A toy robot tells on which side its infrared remote stands by comparing two 38 kHz receivers on a small board behind a window that is milky to the eye but clear to infrared, and this part shades them so that each favours its own side. From the middle of the board's front face, the receivers sit 3.5 mm left and right and stand 4 mm high; the board is 1.2 mm thick with 2 mm holes 11.8 mm to each side, the body's screw bosses begin at 16 mm, solder pads begin 6 mm above, and the window's inner face, leaning back toward its top, is about 7.4 mm in front at mid height. With the remote 25 degrees to one side, the shadow on the far receiver must reach at least 1.3 mm past its middle; 100,000 a year, indoors.

The shadow has to come from an edge in front of the receivers. I use one box, 21 by 10.6 mm, with a 1.2 mm divider between two cells and a bar across the front of the divider. The bar is about 7 mm wide, so its edges lie over the receivers' middles and cover half of each when the remote is straight ahead.

The bar's front edge stands about 3.3 mm above the receivers. At 25 degrees the shadow moves 3.3 × tan 25° = 1.5 mm past the middle, which meets the need.

The front follows the window's slope with a 0.15 mm gap, so little light creeps from one cell to the other. Black ABS blocks infrared that a white wall would pass. Two lugs carry 1.9 mm pegs for the board's holes. Everything draws along one direction, so the injection mould needs no slide.

CAD program (OpenSCAD, mm):

```openscad
/* Tracker hood. A black cell round each receiver. The bar on their divider covers half of each, and all of it once the remote is 25 degrees to the other side.
Drawn in the robot's coordinates: the middle of the board's front face lies at (0, -19.2, 55), the front looks along -y, z is up, and the window is part of the raised panel. */

$fn = 96;
eps = 0.01;

WALL = 1.6;
THIN_WALL = 1.2;  // the hood's walls, divider and bar
DRAFT = 1;
PANEL = [[-8, 70.6], [-18, 69.5], [-23.4, 65.2], [-27.4, 58], [-29.6, 46]];  // y, z along the raised panel
BOARD_T = 1.2;
TRACKER_Y = -19.2;  // front face of the board behind the window
TRACKER_Z = 55;
RECEIVER_X = 3.5;
HOOD_HALF = [10.5, 5.3];
HOOD_PEG_X = 11.8;

wide = HOOD_HALF[0];
high = HOOD_HALF[1];

// A post, d across at z = 0, that narrows upward; it can start a little below.
module peg(d, length, draft = DRAFT, sunk = 0) {
    translate([0, 0, -sunk])
        cylinder(h = length + sunk, r1 = d / 2 + sunk * tan(draft), r2 = d / 2 - length * tan(draft));
}

// A block whose four sides lean inward by the draft; it can start a little below z = 0.
module rib(u0, u1, v0, v1, length, draft = DRAFT, sunk = 0) {
    size = [u1 - u0, v1 - v0];
    low = size + [2, 2] * sunk * tan(draft);
    top = size - [2, 2] * length * tan(draft);
    translate([(u0 + u1) / 2, (v0 + v1) / 2, -sunk])
        linear_extrude(height = length + sunk, scale = [top[0] / low[0], top[1] / low[1]])
            square(low, center = true);
}

// Features of one side, and their twins on the other.
module pair() {
    children();
    mirror([1, 0, 0]) children();
}

// Sketches in x and z on the board's front face, extruded toward the robot's front.
module board() {
    translate([0, TRACKER_Y, TRACKER_Z]) rotate([90, 0, 0]) children();
}

// The point at s on the polynomial curve that passes p[i] to p[j] at t[i] to t[j].
function curve(p, t, s, i, j) =
    i == j ? p[i]
    : ((t[j] - s) * curve(p, t, s, i, j - 1) + (s - t[i]) * curve(p, t, s, i + 1, j)) / (t[j] - t[i]);

// A smooth line through four points, spaced by their chords.
function spline(p, steps = 64) =
    let (a = norm(p[1] - p[0]), b = a + norm(p[2] - p[1]), c = b + norm(p[3] - p[2]))
    [for (k = [0:steps]) curve(p, [0, a, b, c], c * k / steps, 0, 3)];

// All that lies behind the raised panel's face, or a wall further in.
module panel(wall) {
    ridge = [for (p = PANEL) [p[0] + wall * abs(p[0]) / 30, p[1] - wall * (p[1] - 46) / 24]];
    translate([-30, 0, 0])
        rotate([90, 0, 90])
            linear_extrude(height = 60)
                polygon(concat(
                    [ridge[0]],
                    spline([ridge[1], ridge[2], ridge[3], ridge[4]]),
                    [[ridge[0][0], 46]]
                ));
}

module cell() {
    board() rib(THIN_WALL / 2, wide - THIN_WALL, THIN_WALL - high, high - THIN_WALL, 9, sunk = eps);
}

module hood() {
    difference() {
        union() {
            intersection() {
                board() rib(-wide, wide, -high, high, 9);
                panel(WALL + 0.15);
            }
            pair() board() {
                translate([HOOD_PEG_X - 0.3, 0, 0]) peg(3.6, 2);
                translate([HOOD_PEG_X, 0, 0]) rotate([180, 0, 0]) peg(1.9, BOARD_T, 2, sunk = eps);
            }
        }
        // each cell stops behind the bar and is open beside it
        pair() intersection() {
            cell();
            union() {
                panel(WALL + 0.15 + THIN_WALL);
                board() rib(RECEIVER_X - 0.1, wide, -high - 1, high + 1, 9);
            }
        }
    }
}

hood();
```
